Design the thumb lever of a body-powered hand. A cable lifts its tail, the tip swings down by 30°, and a link drives the fingers the other way. From the middle of the wrist face, with x to the fingers, y to the little finger and z to the back:

- Pivot at x 55, z −18, in two bushes 7 mm outside and 4 mm long, which enter from y −15.5 and y 7.5.
- Link, 3 mm thick, on a 4 × 12 mm pin at x 50, z −3.
- Pulley, 11.5 × 3 mm, on a like pin at x 18.5, z −11.1. Link and pulley are centred on y 1.5.
- Fully open, the tail rests on a fixed boss of 5.1 mm radius at x 34.5, z 16.5.
- Tip, inside a soft pad, at x 110, z −47.5; the glove leaves y −18 to −3.

The tip may be blocked under 18 N m, knocked sideways with 50 N or snagged with 100 N. The cable, with a 2.2 mm spliced eye, must be replaceable with the pulley in place. Yearly need: 1,000.

Pulley and link share one plane, so the tail is a fork round y 1.5, 12 mm wide with a slot of 3.3 mm at its narrowest. The tip lies to one side of that plane, so the blade, 9 mm wide, stands beside the tail.

That offset is the weak place: 18 N m would have to cross through the thin ring round the bushes. A heel therefore runs back past the hub along the tail's side and takes the moment over a longer joint. Pockets core blade and heel to even walls, as glass-filled nylon, PA6-GF30, needs in the mould.

The fork is open under the pulley, so a new cable's eye can be led round it. A keeper across the corner, 2 mm off the rim, holds a slack line in.

At 30° the pulley's axis is 12.8 mm from the boss's centre. A tail end of 7.7 mm radius meets the 5.1 mm boss just there. One slide forms the slot. Pins in the mould must core the bores 0.2 mm small, which the program's moulding leaves out: solid, the hub would be up to 16 mm thick and could hold voids. The bores are then reamed in line.

CAD program (CadQuery, mm):

```python
"""Thumb. Its forked tail carries the moving pulley and the link."""

import math
import cadquery as cq

DRAFT = 1
RIB_DRAFT = 0.6
FLOOR_R = 0.8
PARTING = 1.5  # y of the plane that cable, pulley and link share
THUMB_PIVOT = (55, -18)
THUMB_EYE = (50, -3)
TAIL_PULLEY = (18.5, -11.1)
PIN_D = 4
PIN_L = 12
PRESS = 0.02
BUSH_D = 7
HUB_R, HUB_ROOT, EYE_R, SLOT_W = 5.5, 5, 4.5, 3.3
FORK_Y = (PARTING - PIN_L / 2, PARTING + PIN_L / 2)
THUMB_Y, THUMB_HUB_Y, THUMB_WEB, TAIL_R = (-13.5, FORK_Y[0]), -15.5, 2.5, 7.7
THUMB_TIP, TENON_R = (110, -47.5), 2.2
THUMB_BLADE = [(*THUMB_PIVOT, 8), (42, -16.5, 4.2), (43.2, -37.7, -16), (75.5, -27.5, 15), (93, -46, 4.5), (100, -54, -4.2), (*THUMB_TIP, TENON_R),
               (100.5, -41, -4.2), (92.5, -45.5, 4.5), (96.5, -13, -28)]
THUMB_POCKETS = [[(60.2, -24.8, 1.3), (67.8, -32.4, 3), (62.6, -21.3, 1.8)], [(74.3, -37.8, 2.6), (80.5, -41, 1.8)], [(86.8, -43.7, 1.8), (95.5, -46.6, 1.7)]]
HEEL_POCKET = [(42, -16.5, 1.8), (46.8, -16, 2.6)]
THUMB_KEEPER = (12.1, -17.8, 1.2)
THUMB_TAIL = [(*THUMB_PIVOT, HUB_ROOT), (*THUMB_EYE, EYE_R), (38.5, -3, -6.5), (*TAIL_PULLEY, TAIL_R), THUMB_KEEPER, (21, -79.1, -60)]
THUMB_SLOT = [(5, -15.1), (11.6, -15.1), (14.3, -17.8), (14.5, -26), (32, -26), (34, -18.5), (48.5, -20.4), (49.5, -15.5), (52, -13), (64, -13), (65, 10), (4, 10)]


def polar(radius, angle):
    return radius * math.cos(math.radians(angle)), radius * math.sin(math.radians(angle))


def slope(angle):
    return math.tan(math.radians(angle))


def spot(pair, y):
    return cq.Vector(pair[0], y, pair[1])


def heading(a, b):
    return math.degrees(math.atan2(b[1] - a[1], b[0] - a[0]))


def tangent(a, b):
    """Where a line leaves circle a and meets circle b; a circle of positive radius lies to its left."""
    out = heading(a, b) - 90 - math.degrees(math.asin((b[2] - a[2]) / math.dist(a[:2], b[:2])))
    return [(x + polar(r, out)[0], z + polar(r, out)[1]) for x, z, r in (a, b)]


def belt(circles, y):
    """The outline that runs anticlockwise round a row of circles; a negative radius makes it hollow there."""
    if len(circles) == 1:
        return cq.Wire.makeCircle(circles[0][2], spot(circles[0], y), cq.Vector(0, -1, 0))
    runs = [[spot(p, y) for p in tangent(a, b)] for a, b in zip(circles, [*circles[1:], circles[0]])]
    edges = []
    for (a, b), (c, _) in zip(runs, [*runs[1:], runs[0]]):
        edges += [cq.Edge.makeLine(a, b), cq.Edge.makeTangentArc(b, b - a, c)]
    return cq.Wire.assembleEdges(edges)


def drafted(circles, y0, y1, draft=DRAFT):
    """A prism across the hand that has the circles' outline at y0 and narrows toward y1; a negative draft widens it."""
    less = abs(y1 - y0) * slope(draft)
    outlines = [belt(circles, y0), belt([(x, z, r - less) for x, z, r in circles], y1)]
    return cq.Workplane(obj=cq.Solid.makeLoft(outlines, True))


def pocket(circles, y0, y1, draft=DRAFT, radius=FLOOR_R):
    """A drafted prism whose narrow end, the pocket's floor, is rounded."""
    floor = ">Y" if y1 > y0 else "<Y"
    return drafted(circles, y0, y1, draft).faces(floor).edges().fillet(radius)


def bore(pair, d, y0, y1):
    return cq.Workplane("XZ", origin=(pair[0], max(y0, y1), pair[1])).circle(d / 2).extrude(abs(y1 - y0))


def wedge(outline, y0, y1, z, way):
    """The room of a slide: y0 to y1 wide at height z, and wider in the way that it is drawn."""
    def side(y, out):
        points = [cq.Vector(x, y + out * (h - z) * way * slope(RIB_DRAFT), h) for x, h in outline]
        return cq.Wire.makePolygon(points, close=True)

    return cq.Workplane(obj=cq.Solid.makeLoft([side(y0, -1), side(y1, 1)], True))


def thumb_slide():
    return wedge(THUMB_SLOT, PARTING - SLOT_W / 2, PARTING + SLOT_W / 2, THUMB_PIVOT[1] - BUSH_D / 2, 1)


def thumb_moulding():
    thumb = drafted(THUMB_BLADE, THUMB_Y[1], THUMB_Y[0])
    for outline in THUMB_POCKETS:
        thumb = thumb.cut(pocket(outline, THUMB_Y[1], THUMB_Y[0] + THUMB_WEB))
    thumb = thumb.cut(pocket(HEEL_POCKET, *THUMB_Y))
    for y in (THUMB_HUB_Y, FORK_Y[1]):
        thumb = thumb.union(drafted([(*THUMB_PIVOT, HUB_R)], FORK_Y[0], y))
    return thumb.union(drafted(THUMB_TAIL, *FORK_Y)).cut(thumb_slide())


thumb = thumb_moulding().cut(bore(THUMB_PIVOT, BUSH_D, THUMB_HUB_Y, FORK_Y[1]))
for eye in (THUMB_EYE, TAIL_PULLEY):
    thumb = thumb.cut(bore(eye, PIN_D - PRESS, *FORK_Y))

result = thumb
```
